- Keeps dirt and salt water out of a brake's bleed nipple. It is pulled off and pushed back by hand at each service.
- Datum: top of the 8 mm spanner hexagon below the nipple.
- Nipple: 5 mm in diameter, with a 6.5 mm bead 4 to 5.5 mm up; it ends 9 mm up.
- It must stay on through vibration and washing.
- Traces of glycol fluid; heat from the brake.
- Quantity: 100,000 a year.

A soft cap can snap over the bead with no other fastening. EPDM stands glycol fluid and weather, and it stretches enough to be stripped off its moulding core.

The lip inside is 5.5 mm and lies below the 6.5 mm bead, which must stretch it by 18% to come out. Behind the lip the cap opens to 6.4 mm, so it sits snugly on the bead. The mouth flares to 7 mm to find the nipple.

The inside is 9.3 mm deep, 0.3 mm more than the nipple, so the cap's rim can settle on the hexagon. Outside it is 11.4 mm at its widest and 10.6 mm tall, tapering to the top.

CAD program (CadQuery, mm):

```python
"""Bleeder cap."""

import cadquery as cq

CAP_OUT = [(5.2, 0), (5.2, 1.6), (5.7, 2), (5.7, 3), (5.4, 3.3), (5.7, 3.6), (5.6, 5.5), (4.9, 9.8), (4.7, 10.6), (0, 10.6)]
CAP_IN = [(0, 9.3), (2.5, 9.3), (3.2, 5.5), (3.2, 4), (2.75, 3.2), (2.75, 1.2), (3.5, 0)]

result = (
    cq.Workplane("XZ")
    .polyline(CAP_OUT + CAP_IN)
    .close()
    .revolve(360, (0, 0), (0, 1))
    .faces(">Z")
    .edges()
    .fillet(0.7)
)
```
